- Closes the open side of a robot's thigh and holds two servos in it.
- Datum: hip axis along y through the origin, knee axis at x = 92 mm; y = 0 is the thigh's middle plane.
- The thigh's rim lies at y = 11.5, with an outline from x = -11.5 to 103.5, z = ±12, corners of 4 mm.
- The forks at hip and knee turn with their cheeks at y = 14.5. A shield on the knee's fork turns with it past the thigh's end, its inner face at y = 14.
- Servo horns of 16 mm diameter pass through at both axes.
- Countersunk M2 screws enter the servo cases at x = 28.5 and 69.5, z = ±8.
- On some legs a 4 mm pin is bonded in at x = 63, z = -6. In a landing it takes 26 N across it, up to 8 mm outside the cover. Between the servos, x = 55 to 67 is free inward.
- 240 a year; every gram counts.

There are 3 mm between the thigh's rim and the turning forks. The cover takes 2 mm of them and leaves 1 mm of air, but only 0.5 mm under the knee's shield. It is a flat plate with one deep boss, sintered in PA12; cut from sheet, it would need that boss as a separate piece.

The pin sets the boss. Its hole is 8 mm deep, and 26 N acting 12 mm from the middle of that depth presses on the nylon with about 8 MPa at the worst end. A hole through the plate alone would be only 2 mm deep. The 7.2 mm boss reaches inward between the two servos, and its end stays closed.

The plate needs its full thickness only at the rim and round screws, horns and pin. Three pockets on the inner face thin it to 1 mm elsewhere. The horn holes are 17 mm, 0.5 mm clear all round, and the screws are countersunk so that nothing stands out toward the forks. The outer edge has a 0.8 mm chamfer.

The model, in CadQuery:

```python
"""Thigh cover."""

import cadquery as cq

THIN_WALL = 1
M2_CLEAR = 2.4
PUSH = 0.3  # play across a sintered seat into which something is pushed or bonded
SERVO_W = 20
SERVO_TAIL = 24.5
SERVO_FACE = 11.5
HIP_LONGER = 6  # the 2 N m servo has a low-profile standard case, 20 x 40 x 23
HORN_D = 16
CASE_HOLE_X = 8
CASE_HOLE_TAIL = 22.5
THIGH = 92
THIGH_HALF = 13.5
THIGH_H = 24
THIGH_END = 11.5
LOCK_PIN = (63, -6)
LOCK_PIN_D = 4
LOCK_PIN_DEEP = 8

# Sketches lie on ZX, so their points are (z, x) and they extrude along +y.
inside = cq.Workplane("ZX", origin=(0, SERVO_FACE, 0))
outside = cq.Workplane("ZX", origin=(0, THIGH_HALF, 0))

cover = (
    inside.center(0, THIGH / 2)
    .rect(THIGH_H, THIGH + 2 * THIGH_END)
    .extrude(THIGH_HALF - SERVO_FACE)
    .edges("|Y")
    .fillet(4)
    .faces(">Y")
    .edges()
    .chamfer(0.8)
)

for x0, x1 in (
    (HORN_D / 2 + 2, CASE_HOLE_TAIL + HIP_LONGER - 3.5),
    (SERVO_TAIL + HIP_LONGER + 2, LOCK_PIN[0] - 5),
    (THIGH - CASE_HOLE_TAIL + 3.5, THIGH - HORN_D / 2 - 2),
):
    pocket = (
        cq.Workplane("ZX", origin=((x0 + x1) / 2, SERVO_FACE, 0))
        .rect(SERVO_W - 1, x1 - x0)
        .extrude(THIGH_HALF - THIN_WALL - SERVO_FACE)
        .edges("|Y")
        .fillet(2)
    )
    cover = cover.cut(pocket)

# Seat of the lock pin
x, z = LOCK_PIN
boss = (
    cq.Workplane("ZX", origin=(x, SERVO_FACE, z))
    .circle(7.2 / 2)
    .extrude(-(LOCK_PIN_DEEP - 1))
)
cover = (
    cover.union(boss)
    .copyWorkplane(outside)
    .pushPoints([(z, x)])
    .hole(LOCK_PIN_D + PUSH, LOCK_PIN_DEEP)
)

# Horns and case screws
case_holes = [
    (s * CASE_HOLE_X, x)
    for x in (CASE_HOLE_TAIL + HIP_LONGER, THIGH - CASE_HOLE_TAIL)
    for s in (-1, 1)
]
cover = (
    cover.copyWorkplane(outside)
    .pushPoints([(0, 0), (0, THIGH)])
    .hole(HORN_D + 1)
    .copyWorkplane(outside)
    .pushPoints(case_holes)
    .cskHole(M2_CLEAR, 4.6, 90)
)

result = cover
```
